Tread for the foot of a 2.2 kg walking robot. It keeps the foot from slipping and the floor from being scratched.

- It goes under a flat metal sole. The flat part is 58 mm wide and runs from 52 mm ahead of the ankle to 60 mm behind it, with 8 mm corner radii.
- Four screw heads, 4 mm across and 1.6 mm high, stick out below the sole, 6 mm to either side of the middle, at 4 mm ahead of the ankle and 45 mm behind it. They must not touch the floor.
- The robot balances on one foot, so the tread should support it as far out as the sole allows.
- Hard, dry, level floors indoors; 22 N on one foot.
- Two a year.

Balance asks for support at the edge of the foot, not in its middle. The tread is therefore a frame, 10 mm wide, that follows the sole's full 58 × 112 mm outline. A middle that touched first on an uneven spot would let the foot rock; here there is none.

The frame's window is 38 × 92 mm, and all four screw heads lie in it. Rubber sheet 2 mm thick holds them 0.4 mm off the floor. I don't go thicker, as soft rubber under the edge lets the robot lean.

About 2,960 mm² remains in contact. With 22 N on one foot that is 7 kPa, so the tread hardly compresses. Both outlines are cut from flat sheet, with 4 mm radii in the window's corners, where a sharp cut would start a tear.

The part in FreeCAD (millimetres):

```python
"""Sole pad. A tread round the sole's edge; the screws' heads lie in its window"""

import FreeCAD as App
import Part
from FreeCAD import Vector

SHEET = 1.5
SOLE_W = 64
SOLE_TOE = -52
SOLE_HEEL = 60
SOLE_CORNER = 8
SOLE_PAD = 2
SOLE_TREAD = 10


def wall(level, thick, u0, u1, v0, v1, radius):
    """A flat wall from level to level + thick, with round corners."""
    box = Part.makeBox(u1 - u0, v1 - v0, thick, Vector(u0, v0, level))
    corners = [e for e in box.Edges if e.BoundBox.ZLength > thick / 2]
    return box.makeFillet(radius, corners)


half = SOLE_W / 2 - 2 * SHEET
pad = wall(0, SOLE_PAD, -half, half, SOLE_TOE, SOLE_HEEL, SOLE_CORNER)
pad = pad.cut(wall(0, SOLE_PAD, SOLE_TREAD - half, half - SOLE_TREAD, SOLE_TOE + SOLE_TREAD, SOLE_HEEL - SOLE_TREAD, 4))

result = pad
Part.show(result)
```
